An electric push rod raises a mower's deck by turning a 28.6 mm steel tube, and levers that stand on that tube in pairs take the push. From the tube's axis, the rod's 6 mm pin stands at 112 mm; the rod's 20 mm wide eye needs 21.5 mm between the two levers, and the pin's plain shoulder is 30 mm long and must hold both. A pair takes 1500 N square to its length when the rod stalls, outdoors in dust and wet, and 1200 levers are needed a year.

Each lever takes 750 N in its own plane, so flat plate works well. The pin's shoulder leaves (30 - 21.5) / 2 = 4.25 mm for each. I use 3.42 mm S235, laser-cut, with no folds.

The outline runs straight from a 23 mm radius round the tube to 13 mm round the pin, since the bending moment falls toward the pin. At the tube's surface the lever is about 44 mm wide. There 750 N x 98 mm = 73 N m gives 68 MPa. The 6 mm pin bears with 750 / (6 x 3.42) = 37 MPa.

The tube hole has 0.25 mm of play, so the lever slides along to its place and can be turned to its angle before welding. Nearly 9 mm of plate is left round it for the weld. The pin hole is 6.4 mm, as cut.

The part in CadQuery (millimetres):

```python
"""Ram lever."""

import math
import cadquery as cq

T_SHELF = 3.42
CRANK = 112
CROSS_D = 28.575
LEVER_HUB = 25
LEVER_END = 15
LEVER_PLAY = 0.25
RAM_HOLE = 6.4


def make_ram_lever():
    hub, end = LEVER_HUB - 2, LEVER_END - 2
    # the straight sides touch both round ends at this angle above the x axis
    lean = math.asin((hub - end) / CRANK)
    c, s = math.cos(lean), math.sin(lean)
    return (
        cq.Workplane("XY")
        .moveTo(hub * c, hub * s)
        .lineTo(end * c, CRANK + end * s)
        .threePointArc((0, CRANK + end), (-end * c, CRANK + end * s))
        .lineTo(-hub * c, hub * s)
        .threePointArc((0, -hub), (hub * c, hub * s))
        .close()
        .moveTo(0, 0)
        .circle(CROSS_D / 2 + LEVER_PLAY / 2)
        .moveTo(0, CRANK)
        .circle(RAM_HOLE / 2)
        .extrude(T_SHELF / 2, both=True)
    )


result = make_ram_lever()
```
